Design the output shaft that tilts a 2 kg optical barrel outdoors. Measured from the outboard bearing's outer face, the barrel's arm bolts on at 29 mm, with four M4 screws on a 30 mm circle and a 19.94 mm pilot 3 mm long; a 45 mm lip seal lies at 8 to 15 mm. Toward the drive, two 6006 bearings (bore 30) lie at 0 to 13 and 80 to 93 mm, a keyed hub and worm wheel of 30 mm bore at 93 to 134, and an M30×1.5 lock nut, 5 mm wide, behind them. The key is 4 × 4 × 28 mm. A push on the barrel gives up to 35 N·m in torsion or, with the barrel's weight, 38 N·m in bending. No water may pass through it, and weight counts. 40 a year.

Rain, a running seal lip and a modest number ask for a stainless that turns easily, so the shaft is 303. Seal track and bearing seats are turned in one chucking, which keeps them true to each other.

It is 30 mm through bearings, hub and wheel, with a 37 mm shoulder for the outboard inner ring, and 45 mm from the seal to the barrel's end. A 20 mm bore from the drive end takes out about 0.38 kg. It is blind: 8.5 mm of metal stays between its drill point and the pilot's recess, so no rain gets in.

At the outboard bearing the 30/20 section sees 38 N·m / 2,127 mm³ = 18 MPa. The keyway is only 2.5 mm deep, which leaves 2.5 mm over the bore. In torsion, each M4 carries 35 / (4 × 0.015) = 580 N. The pilot recess is 3.5 mm deep, so the arm seats on the face. A relief ends the nut's thread.

The part in build123d (millimetres):

```python
"""Elevation shaft. Its bore is blind, so that no rain gets into the head through it.

z runs toward the barrel; the outboard bearing's outer face, from which the brief measures, lies at z = 95.
"""

import math
from collections import namedtuple
from build123d import *

BARREL_Y = -140  # barrel's centre line from the azimuth axis
HOUSING_L = 100
NECK_D = 45
SHAFT_BORE = 20
MAIN_BEARING, BEARING_Z = (30, 55, 13), (2, 82)  # 6006-2RS, 80 apart
KEY_W = 4
KEY_L = 28
KEY_Z = -22
KEY_SEAT = 12.5
SHAFT_END, THREAD_TOP, THREAD_RELIEF = -47, -40, 2.5
WALL_Y = -73
WALL_T = 10
CRADLE_OUT = 53
CRADLE_BOLTS = 30
COARSE = {2: 0.4, 2.5: 0.45, 3: 0.5, 4: 0.7, 5: 0.8, 6: 1, 8: 1.25}


def section(*corners):
    """Half section of a turned piece, from corners (diameter, z) or (diameter, z, chamfer)."""
    plain_corners, points = [Vector(c[0] / 2, c[1]) for c in corners], []
    for k, (corner, at) in enumerate(zip(corners, plain_corners)):
        beside = (plain_corners[k - 1], plain_corners[(k + 1) % len(corners)])
        points += [at + (other - at).normalized() * corner[2] for other in beside] if len(corner) > 2 else [at]
    return outline([(p.X, p.Y) for p in points], Plane.XZ)


def outline(corners, plane=Plane.XY):
    """Closed outline through corners (u, v) or (u, v, radius)."""
    turn = sum(a[0] * b[1] - a[1] * b[0] for a, b in zip(corners, [*corners[1:], corners[0]]))
    with BuildSketch(plane) as sketch:
        Polygon(*[c[:2] for c in (corners if turn > 0 else corners[::-1])], align=None)
        for u, v, radius in [c for c in corners if len(c) > 2]:
            fillet(sketch.vertices().sort_by_distance((u, v, 0))[0], radius)
    return sketch.sketch


def polar(radius, angle):
    return radius * math.cos(math.radians(angle)), radius * math.sin(math.radians(angle))


def on_top(points, z):
    return [Pos(x, y, z) for x, y in points]


def circle(diameter, count, start=0):
    return [polar(diameter / 2, start + 360 * k / count) for k in range(count)]


Drilled = namedtuple("Drilled", "at d depth kind through pitch sink")


def tapped(places, d, depth, through=False, pitch=None):
    """A blind one is drilled three pitches deeper than its thread."""
    return [Drilled(at, d, depth, "tapped", through, pitch or COARSE[d], 0) for at in places]


def drill(holes):
    """Cuts the holes in the piece that is being built; blind ones end in the drill's point."""
    tools = []
    for hole in holes:
        core, bottom = hole.d - hole.pitch, -hole.depth - 3 * hole.pitch
        mouth = [(hole.sink, 0), (hole.d, (hole.d - hole.sink) / 2)] if hole.sink else [(hole.d, 0)]
        pilot = [(core, -hole.depth), (core, bottom)] if hole.pitch else []
        end = [(0, -hole.depth)] if hole.through else [*pilot, (0, bottom - 0.3 * core)]
        tools.append(hole.at * Solid.revolve(section((0, 0), *mouth, (hole.d, -hole.depth), *end).face(), 360, Axis.Z))
    if tools:
        add(tools, mode=Mode.SUBTRACT)


ELEVATION_END = WALL_Y + WALL_T + HOUSING_L - BARREL_Y - CRADLE_OUT
PILOT_FLOOR, BORE_END = ELEVATION_END - 3.5, ELEVATION_END - 18
ELEVATION_SHAFT_HOLES = tapped(on_top(circle(CRADLE_BOLTS, 4, 45), ELEVATION_END), 4, 12)
holes = ELEVATION_SHAFT_HOLES
end = ELEVATION_END
holes = holes
plug = [(SHAFT_BORE, PILOT_FLOOR), (0, PILOT_FLOOR), (0, BORE_END + 0.3 * SHAFT_BORE), (SHAFT_BORE, BORE_END)]

d, shoulder = MAIN_BEARING[0], BEARING_Z[1] + MAIN_BEARING[2]
with BuildPart() as shaft:
    revolve(section((SHAFT_BORE, SHAFT_END, 0.8), (d, SHAFT_END, 1), (d, THREAD_TOP), (27.6, THREAD_TOP), (27.6, THREAD_TOP + THREAD_RELIEF), (d, THREAD_TOP + THREAD_RELIEF),
                    (d, shoulder), (37, shoulder), (37, shoulder + 2), (NECK_D, shoulder + 2, 0.5), (NECK_D, end, 0.8), (SHAFT_BORE, end, 0.8), *plug), Axis.Z)
    with BuildSketch(Plane.YZ.offset(KEY_SEAT)):
        with Locations((0, KEY_Z)):
            SlotOverall(KEY_L, KEY_W, rotation=90)
    extrude(amount=KEY_W, mode=Mode.SUBTRACT)
    drill(holes)

result = shaft.part
```
